- Carries a small camera beside the drive of a remote claw, so that the operator sees the jaws.
- Datum: the middle of a flat mounting pad, 12 mm long and 22 mm high. It has two M4 threads, 6 mm above and 6 mm below the datum.
- Camera: its mounting boss, 12 mm across, must sit 58 mm behind and 3 mm above the datum, 2 mm out from the pad's face. Its thread is 1/4-20 UNC, 7 mm deep, and is held by a knurled screw 8 mm long.
- The operator sets the camera's tilt by hand about that screw.
- Camera and screw weigh 50 g. Allow for jolts of 20 g.
- Outdoors, -20 to 55 °C.
- 100 a year.

Pad and boss face opposite ways, and the planes of their faces are 2 mm apart, so a flat 2 mm plate between them joins them without a bend. The knurled screw then has 6 mm left for the camera's 7 mm thread, and does not bottom.

The outline is drawn tight round three circles: 6 mm radius at each M4 screw and 10 mm at the camera. It tapers from about 24 to 20 mm. A 20 g jolt on 50 g is 10 N. At the pad's edge, 52 mm away, this bends the plate with 520 N mm / 15.7 mm³ = 33 MPa, which 5052-H32 carries easily.

Two screws keep the plate from turning; a single one would let it swing when the camera is tilted. Their holes are 4.5 mm. The camera's is 6.8 mm for a 6.35 mm thread.

The plate is cut on the laser, tumbled to take off the edges, and anodised.

The part in build123d (millimetres):

```python
"""Camera bracket, drawn flat: x runs forward, y up and z toward the pad. The origin lies 2 mm out from the datum, on the camera's side."""

import math
from dataclasses import dataclass
from build123d import *

NEAR = (0, -1, 0)
COARSE = {2: 0.4, 2.5: 0.45, 3: 0.5, 4: 0.7, 5: 0.8, 6: 1, 8: 1.25, 10: 1.5, 12: 1.75}
CLEAR = {2.5: 2.9, 3: 3.4, 4: 4.5, 5: 5.5, 6: 6.6}
LID_T = 2
WORM_Z = -51
CAMERA_AT = (-210, -48)
CAMERA_CLAMP_X = -152
CAMERA_PAD = (22, 26)
CAMERA_SCREWS = 12


def polar(r, angle):
    return r * math.cos(math.radians(angle)), r * math.sin(math.radians(angle))


@dataclass
class Drilling:
    """A hole that starts at a point and runs along a direction; how: drill, ream or tap; sink: a counterbore's diameter and depth."""

    at: tuple
    along: tuple
    d: float
    depth: float
    how: str = "drill"
    through: bool = False
    sink: tuple = ()
    fine: float = 0

    @property
    def pitch(self):
        return self.fine or COARSE[self.d]

    @property
    def core(self):
        return self.d - self.pitch if self.how == "tap" else self.d - 0.2 if self.how == "ream" else self.d

    @property
    def core_depth(self):
        return self.depth + (0 if self.through or self.how == "drill" else 2 * self.pitch if self.how == "tap" else 0.7)

    def place(self, lift=0):
        """Where a screw's head bears, lift above the mouth."""
        return facing(self.at, -Vector(self.along)) * Pos(0, 0, lift - (self.sink[1] if self.sink else 0))


def facing(at, way):
    return Location(Plane(origin=at, z_dir=way))


def outline(*spots, on=Plane.XY):
    """A sketch through spots, anticlockwise: a corner (x, y), a rounded corner (x, y, r), or a lobe ((x, y), r) round a centre; r < 0 is a bay."""
    lobes = [(Vector(*s[0]), s[1]) if isinstance(s[0], tuple) else (Vector(*s[:2]), 0) for s in spots]
    ways = [Vector(*polar(1, math.degrees(math.atan2((b - a).Y, (b - a).X) + math.asin((ra - rb) / (b - a).length)))) for (a, ra), (b, rb) in zip(lobes, lobes[1:] + lobes[:1])]
    arcs = []
    for spot, (centre, r), come, go in zip(spots, lobes, ways[-1:] + ways[:-1], ways):
        if r:
            arcs.append((centre + Vector(come.Y, -come.X) * r, centre + Vector(go.Y, -go.X) * r, come))
        else:
            back = spot[2] * math.tan(math.radians(come.get_angle(go)) / 2) if len(spot) == 3 else 0
            arcs.append((centre - come * back, centre + go * back, come))
    with BuildSketch(on) as sketch:
        with BuildLine():
            for (start, end, way), following in zip(arcs, arcs[1:] + arcs[:1]):
                if (end - start).length > 1e-6:
                    TangentArc(start, end, tangent=way)
                Line(end, following[0])
        make_face()
    return sketch.sketch


def discs(d, *centres, on=Plane.XY):
    with BuildSketch(on) as sketch:
        with Locations(*(centres or [(0, 0)])):
            Circle(d / 2)
    return sketch.sketch


CAMERA_PAD_HOLES = [Drilling((0, CAMERA_PAD[1], side * CAMERA_SCREWS / 2), NEAR, 4, 11, "tap", True) for side in (-1, 1)]
CAMERA_EYE = (CAMERA_AT[0] - CAMERA_CLAMP_X, CAMERA_AT[1] - WORM_Z)

low, high = ((0, h.at[2]) for h in CAMERA_PAD_HOLES)
with BuildPart() as part:
    extrude(outline((low, 6), (high, 6), (CAMERA_EYE, 10)), LID_T)
    extrude(discs(CLEAR[4], low, high), LID_T, mode=Mode.SUBTRACT)
    extrude(discs(6.8, CAMERA_EYE), LID_T, mode=Mode.SUBTRACT)

result = part.part
```
